After use, the water left in a fire robot's feed pipe has to run out by itself, or it freezes. A bought drip valve does this. It has a G 1/4 thread 9 long and a hexagon 17 across flats and 8 high. Give it something to screw into.

The pipe is stainless, 88.9 × 3, and lies level with its axis 68 above a steel deck. The valve points straight down at the pipe's lowest line. Water must also get away under it. Pressure is 1.0 MPa in use. One per robot, 150 a year.

A 3 mm pipe wall holds little more than two turns of G 1/4, so the thread needs its own boss. It is a slice of 20 mm round bar, sawn 9 long and tapped right through, with no other shape. In 304 it welds to the pipe like for like.

Its upper end lies level with the inside of the pipe at the lowest line. Set any higher, it would dam a puddle, and emptying the pipe is its whole job.

That leaves 6 showing below the pipe. With the valve's 8 mm head, 9.5 stays free above the deck for the water to leave. The valve drops 9 as its thread screws out, so it can be changed with the pipe bolted down. A boss 11 long would leave only 7.5, and the pipe would have to be unbolted and lifted for every change. The 0.5 to spare is little: a pipe that sits lower than that over the deck must still be lifted.

The length takes all 9 mm of the valve's thread. In a shorter boss the valve's own tip would stand up in the pipe and dam a puddle. Wall outside the thread is 3.4, ample for a push of 1.0 MPa × 137 mm² = 137 N.

The model, in CadQuery:

```python
"""Drain boss."""

import cadquery as cq

DRAIN_D = 20
DRAIN_L = 9  # the valve's whole thread, with room left over the deck to screw it out
DRAIN_THREAD = 13.2

boss = cq.Workplane("XY").circle(DRAIN_D / 2).circle(DRAIN_THREAD / 2).extrude(DRAIN_L)

result = boss
```
